The output shaft of a small steering servo needs a lower bearing. It sits in the moulded deck between gears and electronics, directly above the position sensor.
- Shaft journal: 5.9 mm across, hardened steel; its end, with a 0.3 mm chamfer, lies 3.2 mm below the deck's top face.
- Seat: a boss 12.6 mm across outside, with a ledge 4.5 mm below the deck's top face. The ledge's hole is 6.04 mm.
- The sensor's 3.5 mm shaft comes up through the middle into the journal.
- Load: up to 210 N sideways from arm and gear, turning slowly through 180° at most; about 410 N when stalled against the end stops. The user also pushes down on the shaft when fitting an arm.
- Grease is applied once, at assembly.
- Yearly need: 20,000.

The shaft turns slowly and never full circle, so a plain bush will do. Acetal slides well on hardened steel, even when the grease has thinned. With the lead-ins taken off, 2.6 mm of the journal carries the load: 210 / (5.9 x 2.6) is about 14 MPa, and the 410 N at the end stops give about 27 MPa.

The shape is a cup. Its 1 mm floor takes the downward push, which would otherwise reach the sensor. A 4 mm hole in the floor clears the sensor's shaft by 0.25 mm all round.

Outside it is 9.06 mm, for a press fit in a 9 mm pocket, which leaves the boss a wall of 1.8 mm. The bore is turned to 6 mm, because the press closes it and takes up about half of the play on the journal. It is 4.5 mm high, flush with the deck. A chamfer at the bottom starts the press, and one at the bore's mouth guides the shaft in.

The part in CadQuery (millimetres):

```python
"""Output bush. A cup: its floor takes the push on the output shaft.

It stands on the seat's ledge at z = 0; the deck's top face is at z = 4.5.
DECK_Z and BUSH_Z are heights above the servo's underside.
"""

import cadquery as cq

DECK_Z = 36.8
PLASTIC_PRESS = 0.06
LEAD_IN = 0.3
BUSH_BORE = 6
BUSH_D = 9
BUSH_Z = 32.3
BUSH_FLOOR = 1
BUSH_HOLE = 4

result = (
    cq.Workplane("XY")
    .circle((BUSH_D + PLASTIC_PRESS) / 2)
    .extrude(DECK_Z - BUSH_Z)
    .faces("<Z")
    .edges()
    .chamfer(LEAD_IN)
    .faces(">Z")
    .workplane()
    .hole(BUSH_HOLE)
    .faces(">Z")
    .workplane()
    .cskHole(BUSH_BORE, BUSH_BORE + 2 * LEAD_IN, 90, depth=DECK_Z - BUSH_Z - BUSH_FLOOR)
)
```
